- Drives the left side of a small swimming toy in fresh water; a partner of the opposite hand runs beside it, its axis 15.2 mm away.
- It must push ahead with about 0.09 N at 10,000 rpm, turning anticlockwise seen from behind. The motor also reverses.
- The motor has 0.24 mN m to spare for it.
- Shaft: plain round steel, 0.8 mm, standing 3.3 mm out of a fixed nose. A running gap of 0.3 mm to that nose is set with a shim.
- The moving tail around it leaves a circle of 13 mm free.
- It goes on by hand, in one straight push, and must not slip or split.
- 100,000 of this hand a year.

I take most of the free circle: 12 mm across, with two left-handed blades and a pitch of 9 mm. At 10,000 rpm the pitch alone moves 1.5 m/s. I estimate 0.16 mN m for the wanted thrust, within the 0.24 available.

Two blades do not overlap along the shaft, so a simple two-plate mould releases them, with a core pin for the bore. The blades are 0.8 mm thick and thin toward both edges, the same way at each because the motor reverses. They are widest, about 4 mm seen along the shaft, between 0.6 and 0.8 of the radius.

The material is polypropylene, which is tough and bears the press fit. The bore is a square of 0.7 mm across flats. The round shaft crushes into the flats and the corners take up the plastic, so the 2.8 mm hub is hardly stretched. The bore is 3.5 mm deep for 3.0 mm of shaft, and a cone at its mouth leads the shaft in.

CAD program (build123d, mm):

```python
"""Left propeller."""

import math
from build123d import *

SHAFT_D = 0.8
DRIVE_SHAFT_L = 6.3
HUB_BORE = 0.7  # across the flats of a square: the shaft crushes them into its corners, and the hub is hardly stretched
GLAND_L = 1.8
POD_END = 1.2
PROP_D, PROP_PITCH, PROP_HUB_D, PROP_HUB_L, PROP_BLADE_T = 12, 9, 2.8, 4.6, 0.8
PROP_CHORDS = [(0.9, 1.9), (2, 2.9), (3.4, 4.1), (4.8, 4.0), (5.6, 2.8), (PROP_D / 2, 1.0)]  # radius, width seen along the shaft


def blade_rise(radius, hand):
    """Rise of a propeller blade for each millimetre across it."""
    return hand * PROP_PITCH / (2 * math.pi * max(radius, 1.6))


def shaft_bore(depth):
    with BuildPart() as bore:
        Box(HUB_BORE, HUB_BORE, depth, align=(Align.CENTER, Align.CENTER, Align.MIN))
        Cone(SHAFT_D / 2 + 0.2, HUB_BORE / 2 - 0.05, 0.4, align=(Align.CENTER, Align.CENTER, Align.MIN))
    return bore.part


hand = -1

wires = []
for radius, width in PROP_CHORDS:
    rise = blade_rise(radius, hand)
    half_t = PROP_BLADE_T / 2 * math.hypot(1, rise)
    corners = [(-width / 2, -0.6), (-width / 4, -1), (width / 4, -1), (width / 2, -0.6), (width / 2, 0.6), (width / 4, 1), (-width / 4, 1), (-width / 2, 0.6)]
    wires.append(Wire.make_polygon([(radius, y, PROP_HUB_L / 2 + y * rise + t * half_t) for y, t in corners]))
with BuildPart() as propeller:
    with BuildSketch(Plane.XZ):
        r = PROP_HUB_D / 2
        Polygon((0, 0), (r - 0.05, 0), (r, PROP_HUB_L / 2), (r - 0.05, PROP_HUB_L - 0.6), (r - 0.6, PROP_HUB_L), (0, PROP_HUB_L), align=None)
    revolve(axis=Axis.Z)
    with PolarLocations(0, 2):
        add(Solid.make_loft(wires, ruled=True))
    add(shaft_bore(DRIVE_SHAFT_L - GLAND_L - POD_END + 0.2), mode=Mode.SUBTRACT)

result = propeller.part
```
